We need the shelf that carries the heated blocks and sample rack of a bench robot, 200 a year. Measure x from the lane centre, y back from the machine's front, z from the shelf's top.

It spans two side walls with faces at x -170.5 and 162.5 and alone sets their distance. Their M4 screws come in at y 80, 185, 290, z -4. On top stand:
- four block spacers, M4 from below, at x ±132, y 190 and 282
- two rack posts at (±83, 66), each with a 9.98 mm spigot 4 long and an M4 thread
- two rack rests, M4 from below, at x ±134 and ±147, y 307
- two loose trays centred at y 144 and 236, bases 288.5 × 63.5, 3 degrees of draft

Leads pass through 22 mm push-in bushings at x -110 and 100, y 190 and 282. One post may take 400 N. Expect drips and bleach.

The shelf has to space the walls, so its two end faces matter most. I mill it from aluminium plate, 333 × 272 mm, and anodise it against drips, though bleach must be wiped off soon.

Thickness is 8 mm. That centres the wall screws at z -4 and leaves 2 mm of metal on each side of the M4 edge threads, which are 11.5 deep.

With 400 N on one post, the 62 mm strip ahead of the front tray carries 400 × 87.5 × 245.5 / 333 = 25,800 N mm. Less the 10 mm bore its section modulus is 555 mm³, so the stress is 46 MPa, low for 6061-T6.

The trays sit in recesses 289 × 64 mm and 2 deep, which stop them sliding and leave 6 mm of floor. The posts locate in 10.02 mm bores 4.5 deep, so the spigots don't bottom. The spacers and rests need only plain 4.5 mm holes, because the screws come from below and thread into the parts above.

The part in build123d (millimetres):

```python
"""Deck. Here z runs up from its underside, so its top is at z = 8."""

from build123d import *

WALL_X = (-148, 200)
WALL_T = 15
BUSHING_HOLE = 22
LANE_X = 30
NOZZLE_Y = 282  # middle of the rear heated block
DRYING_Y = 190
DECK_Y = (50, 322)
DECK_T = 8
DECK_SCREWS_Y = (80, 185, 290)
TRAY = (290, 65, 14)
TRAY_R = 8
TRAY_SEAT = 2
HEAT_SCREWS_X = (-132, 132)
THERMISTOR_X = -110
HEATER_WAY_X = 100
RACK_POSTS = [(-83, 66), (83, 66)]
RACK_PIN_D = 10
RACK_SPIGOT_L = 4
HOOK_X, HOOK_Y = 144, 307  # the point in each rack rest from which its screws are measured
REST_SCREWS_X = (-10, 3)
PITCH = {3: 0.5, 4: 0.7, 5: 0.8, 6: 1}
TAP_DRILL = {3: 2.5, 4: 3.3, 5: 4.2, 6: 5}
CLEARANCE = {3: 3.4, 4: 4.5, 5: 5.5, 6: 6.6}
SLIP = 0.02
LEAD_IN = 0.5
UP = (0, 0, 1)
RIGHT = (1, 0, 0)
LEFT = (-1, 0, 0)
SIDES = (-1, 1)
SINK = (Align.CENTER, Align.CENTER, Align.MAX)


def on_z(points, z):
    return [(x, y, z) for x, y in points]


HEAT_SCREWS = [(x, y) for y in (DRYING_Y, NOZZLE_Y) for x in HEAT_SCREWS_X]
DECK_WAYS = [(x, y) for y in (DRYING_Y, NOZZLE_Y) for x in (THERMISTOR_X, HEATER_WAY_X)]
TRAYS_Y = [y - (NOZZLE_Y - DRYING_Y) / 2 for y in (DRYING_Y, NOZZLE_Y)]
REST_HOLES = [(s * (HOOK_X + x), HOOK_Y) for s in SIDES for x in REST_SCREWS_X]


def facing(way, point):
    return Plane(origin=point, z_dir=way).location


def both(size):
    return -size / 2, size / 2


def holes(way, points, d, depth):
    """Holes into a face that looks along way."""
    with Locations(*[facing(way, p) for p in points]):
        Cylinder(d / 2, depth, align=SINK, mode=Mode.SUBTRACT)


def sunk(way, points, d, mouth):
    """A 90 degree cone from the mouth's diameter down to d."""
    with Locations(*[facing(way, p) for p in points]):
        Cone(d / 2, mouth / 2, (mouth - d) / 2, align=SINK, mode=Mode.SUBTRACT)


def seats(way, points, d, depth):
    """Fitting bores with a lead-in."""
    holes(way, points, d, depth)
    sunk(way, points, d, d + 2 * LEAD_IN)


def tapped(way, points, m, depth):
    """Blind threads, drilled three pitches deeper."""
    holes(way, points, m, depth)
    holes(way, points, TAP_DRILL[m], depth + 3 * PITCH[m])


def outline(points, radii=0, plane=Plane.XY):
    """A flat polygon with its corners rounded."""
    radii = radii if isinstance(radii, (list, tuple)) else [radii] * len(points)
    with BuildSketch(plane) as sketch:
        area = sum(a[0] * b[1] - b[0] * a[1] for a, b in zip(points, [*points[1:], points[0]]))
        Polygon(*(points if area > 0 else points[::-1]), align=None)
        for point, r in zip(points, radii):
            if r:
                fillet(sketch.vertices().sort_by_distance((*point, 0))[0], r)
    return sketch.sketch


def oblong(x, y, r=0, plane=Plane.XY):
    return outline([(x[0], y[0]), (x[1], y[0]), (x[1], y[1]), (x[0], y[1])], r, plane)


def tray_seats():
    return [oblong(both(TRAY[0] - 1), [y + v for v in both(TRAY[1] - 1)], TRAY_R - 0.5, Plane.XY.offset(DECK_T)) for y in TRAYS_Y]


t, (left, right) = DECK_T, (WALL_X[0] + WALL_T / 2 - LANE_X, WALL_X[1] - WALL_T / 2 - LANE_X)
with BuildPart() as deck:
    extrude(oblong((left, right), DECK_Y), t)
    for seat in tray_seats():
        extrude(seat, -TRAY_SEAT, mode=Mode.SUBTRACT)
    holes(UP, on_z(DECK_WAYS, t), BUSHING_HOLE, t)
    holes(UP, on_z(HEAT_SCREWS + RACK_POSTS + REST_HOLES, t), CLEARANCE[4], t)
    seats(UP, on_z(RACK_POSTS, t), RACK_PIN_D + SLIP, RACK_SPIGOT_L + 0.5)
    for way, x in ((LEFT, left), (RIGHT, right)):
        tapped(way, [(x, y, t / 2) for y in DECK_SCREWS_Y], 4, 11.5)

result = deck.part
```
